Inside a robot's forearm a hollow drive shaft runs in a ball bearing, 40 × 62 × 12. The bearing slides into the forearm's rear end and lies flush with its face. Something has to hold it in.

- The outer ring's end face spans 55.4 to 62 mm in diameter.
- A retaining ring on the shaft, about 47 mm across, turns right in front of the bearing at up to 2,460 rpm. Nothing may touch it or the inner ring.
- The forearm's face is aluminium, 120 mm across, with four M4 threads on a 76 mm circle.
- The housing round it leaves a bore of 112 mm.
- The gears give no thrust. Pulling the forearm off its spline may push on the bearing with 500 N.
- It runs in grease, out of sight.
- Yearly need: 1,500.

Since the bearing lies flush with the face, a flat ring can hold it. The ring is laser cut from 2 mm mild steel and needs no bending, no turning and, in grease, no coating.

The inside diameter decides whether it works. At 56 mm it covers 3 mm of the outer ring all round, and leaves more than 4 mm to the turning retaining ring. The outside is 90 mm, which gives 4.7 mm of metal beyond the 4.5 mm screw holes and stays well inside the 112 mm bore.

Four M4 screws share the 500 N, 125 N each. The force acts 7 to 10 mm inside the screw circle, which makes about 1 N m a screw, and 2 mm of steel bears that.

The part in build123d (millimetres):

```python
"""Tube keeper."""

import math
from typing import NamedTuple
from build123d import *

ELBOW_OFFSET = 210
PITCH = {3: 0.5, 4: 0.7, 5: 0.8, 6: 1, 8: 1.25, 10: 1.5, 12: 1.75, 16: 2, 20: 2.5}
CLEARANCE = {3: 3.4, 4: 4.5, 5: 5.5, 6: 6.6, 8: 9, 10: 11, 12: 13.5, 16: 17.5, 20: 22}
HEAD = {3: 5.5, 4: 7, 5: 8.5, 6: 10, 8: 13, 10: 16, 12: 18, 16: 24, 20: 30}      # ISO 4762
SLOT_PLAY = 0.5             # of a dowel along its slot, each way


def front(x, y=0, z=0):
    return Plane((x, y, z), (0, 1, 0), (1, 0, 0))


def polar(radius, angle):
    return radius * math.cos(math.radians(angle)), radius * math.sin(math.radians(angle))


def circle_of(radius, count, start=0):
    return [polar(radius, start + 360 * k / count) for k in range(count)]


def rectangle(u0, u1, v0, v1, radius=0):
    return [(u0, v0, radius), (u1, v0, radius), (u1, v1, radius), (u0, v1, radius)]


def tube(bore, outside, z0, z1, edge=0):
    """The half section of a ring or pin, with its edges broken."""
    r, R = bore / 2, outside / 2
    outer = [(R - edge, z0), (R, z0 + edge), (R, z1 - edge), (R - edge, z1)] if edge else [(R, z0), (R, z1)]
    return outer + ([(r + edge, z1), (r, z1 - edge), (r, z0 + edge), (r + edge, z0)] if edge and r else [(r, z1), (r, z0)])


class Holes(NamedTuple):
    """Like holes that go into the plane "at": drilled, reamed, tapped (d is the thread) or sunk with a flat floor."""
    at: Plane
    spots: list
    d: float
    depth: float
    kind: str = "drill"
    fine: float = 0         # the pitch of a fine thread

    @property
    def pitch(self):
        return self.fine or PITCH[self.d]

    def points(self):
        return [self.at.from_local_coords(spot) for spot in self.spots]

    def seen_from(self, seat):
        return self._replace(at=Plane(getattr(seat, "location", seat).inverse() * self.at.location))

    def hole_and_slot(self):
        """For a piece that slips over two dowels: a round hole places it, and a slot that points at that hole keeps it from turning."""
        first, second = self.points()
        return self._replace(spots=self.spots[:1]), Slot(Plane(second, first - second, self.at.z_dir), self.d, self.depth)


class Slot(NamedTuple):
    """A dowel's slot, which goes into the plane "at" and lies along its x."""
    at: Plane
    width: float
    depth: float

    def points(self):
        return [self.at.origin]

    def corners(self):
        half = self.width / 2
        return rectangle(-half - SLOT_PLAY, half + SLOT_PLAY, -half, half, half)


class Screws(NamedTuple):
    """A bolted joint: the heads bear on the plane "at", and clamp a thickness "grip"."""
    name: str
    at: Plane
    spots: list
    m: int
    length: int
    grip: float
    finish: str = "blackened steel"
    standard: str = "ISO4762"

    def clear(self, under=0):
        return Holes(self.at.offset(-under), self.spots, CLEARANCE[self.m], self.grip - under)

    def sunk(self, depth):
        return Holes(self.at.offset(depth), self.spots, HEAD[self.m] + (1 if self.m < 8 else 2), depth, "sink")

    def tapped(self, through=0):
        depth = (through or self.length - self.grip) + 2 * PITCH[self.m]
        return Holes(self.at.offset(-self.grip), self.spots, self.m, math.ceil(depth), "tap")


NOSE = 315
FOREARM_AXIS = front(0, 0, ELBOW_OFFSET)
SHAFT_BEARING_X = NOSE - 10
KEEPER = 2
TUBE_KEEPER_SCREWS = Screws("Tube keeper screw", FOREARM_AXIS.offset(SHAFT_BEARING_X - KEEPER).reverse(), circle_of(38, 4, 45), 4, 10, KEEPER, standard="ISO7380")


def outline(corners):
    """A face on XY through corners (u, v), or (u, v, radius) where they are rounded."""
    points, runs = [Vector(*corner[:2]) for corner in corners], []
    for k, corner in enumerate(corners):
        p, radius = points[k], corner[2] if len(corner) > 2 else 0
        a, b = (points[k - 1] - p).normalized(), (points[(k + 1) % len(points)] - p).normalized()
        half = math.radians(a.get_angle(b)) / 2
        runs.append([p + a * radius / math.tan(half), p + (a + b).normalized() * radius * (1 / math.sin(half) - 1), p + b * radius / math.tan(half)] if radius else [p])
    edges = []
    for run, following in zip(runs, runs[1:] + runs[:1]):
        if len(run) > 1:
            edges.append(Edge.make_three_point_arc(*run))
        if (run[-1] - following[0]).length > 1e-6:
            edges.append(Edge.make_line(run[-1], following[0]))
    face = Face(Wire(edges))
    return face if face.normal_at().Z > 0 else -face


def turn(section, at=Plane.XY, mode=Mode.ADD):
    """Revolves a half section of (r, z) about the plane's normal."""
    revolve(at.location * Plane.XZ.location * outline(section), Axis(at.origin, at.z_dir), mode=mode)


def boss(at, spots, d, height, mode=Mode.ADD):
    with Locations(at), Locations(*spots):
        Cylinder(d / 2, abs(height), align=(Align.CENTER, Align.CENTER, Align.MIN if height > 0 else Align.MAX), mode=mode)


def drill(*sets):
    for holes in sets:
        boss(holes.at, holes.spots, holes.d, -holes.depth, Mode.SUBTRACT)
        if holes.kind == "tap":
            boss(holes.at, holes.spots, *tap_drill(holes, -1), Mode.SUBTRACT)


def tap_drill(holes, way=1):
    return round(holes.d - holes.pitch + 0.01, 1), way * (holes.depth + 2 * holes.pitch)


with BuildPart() as keeper:
    turn(tube(56, 90, 0, KEEPER))
    drill(TUBE_KEEPER_SCREWS.clear().seen_from(FOREARM_AXIS.offset(SHAFT_BEARING_X - KEEPER)))

result = keeper.part
```
